With the cabinet door shut, an operator must be able to open a 12 kV switch by turning a shaft 30° with bare fingers; design what they grip. The 15.95 mm shaft stands 11 mm out of an 18 mm hole in a fixed panel and has a 4 mm cross hole 5 mm from its end. The door's face is 6 mm ahead of the panel, the edge of its opening is 40 mm to the right of the shaft, and nothing may stand more than 44 mm ahead of the panel. Tripping is estimated to take 2 N·m, 1.4 N·m of it against return springs and the rest latch friction, still to be tested; the room is damp, and output is 600 cabinets a year.

Fingers have to give about 2 N·m, so I shape the front as a bar to pinch: 8 mm thick, 11 mm high and 60 mm long. Fingertips press about 5 mm in from its ends, so it needs 2 / 0.05 = 40 N on each side. A bar no longer than the 30 mm diameter of the knob's body would take 2 / 0.02 = 100 N, which is more than many hands can pinch. The bar's ends stay 10 mm inside the opening's edge and 10 mm ahead of the door's face. A smooth round knob would rely on friction, which a damp or gloved hand may not give.

The knob is 26 mm long and sits 1 mm off the panel, so it does not rub. It ends 27 mm ahead of the panel, which puts the whole grip in front of the door's face, so fingers at the bar's ends clear the opening's edge.

The 16 mm bore is 11 mm deep and takes 10 mm of shaft. A 4 mm cross hole, 5 mm from the back, lines up with the shaft's own for a spring pin. Between bore and grip 4 mm of metal remain.

Brass turns and mills quickly and needs no coating in a damp room.

The part in build123d (millimetres):

```python
"""Trip knob.

Its back is z = 0, 1 mm ahead of the panel, and the grip points along +Z.
KNOB_Y and KNOB_PIN_Y are places in the cabinet; only their difference counts here.
"""

from build123d import *

def grid(xs, ys, centre=(0, 0)):
    return [Vector(centre) + (x, y) for x in xs for y in ys]


def pair(apart):
    return -apart / 2, apart / 2


HEIGHT = 2250
SMALL_JOURNAL = 16
KNOB_Y = -17
PLANES = {"x": (Plane.YZ, 1), "y": (Plane.XZ, -1), "z": (Plane.XY, 1)}
ORIGIN = Vector(0, 0)


def circles(d, *centres):
    with BuildSketch() as sketch:
        with Locations(*centres or [ORIGIN]):
            Circle(d / 2)
    return sketch.sketch


def panels(size, *centres, r=0):
    with BuildSketch() as sketch:
        with Locations(*centres or [ORIGIN]):
            RectangleRounded(*size, r) if r else Rectangle(*size)
    return sketch.sketch


def outline(*corners, r=0):
    corners = [Vector(corner) for corner in corners]
    if sum(a.cross(b).Z for a, b in zip(corners, corners[1:] + corners[:1])) < 0:
        corners.reverse()
    with BuildSketch() as sketch:
        Polygon(*corners, align=None)
        if r:
            fillet(sketch.vertices(), r)
    return sketch.sketch


def pad(sketch, axis, start, end, mode=Mode.ADD):
    """Extrudes a sketch between two places on an axis."""
    plane, sign = PLANES[axis]
    extrude(plane.offset(sign * min(start, end)) * sketch, amount=abs(end - start), dir=plane.z_dir * sign, mode=mode)


def cut(sketch, axis="z", start=-HEIGHT, end=HEIGHT):
    pad(sketch, axis, start, end, Mode.SUBTRACT)


def turned(*profile, axis="z", mode=Mode.ADD):
    """Revolves a profile of (diameter, place along the axis)."""
    section = outline(*((d / 2, place) for d, place in profile))
    revolve(Plane.XZ * section if axis == "z" else section, Axis.Z if axis == "z" else Axis.Y, mode=mode)


def tip(d, end, way, chamfer_size=0.5):
    """A chamfered end, from the flank to the axis."""
    return [(d, end - way * chamfer_size), (d - 2 * chamfer_size, end), (0, end)]


KNOB_PIN_Y = KNOB_Y - 5

with BuildPart() as piece:
    turned((0, 0), (30, 0), (30, 15), (60, 15), *tip(60, 26, 1, 2))
    cut(circles(SMALL_JOURNAL), "z", 0, 11)
    cut(panels((32, 70), *grid(pair(40), (0,))), "z", 15, 26)  # leaves the bar
    cut(circles(4, (0, KNOB_Y - KNOB_PIN_Y)), "x")

result = piece.part
```
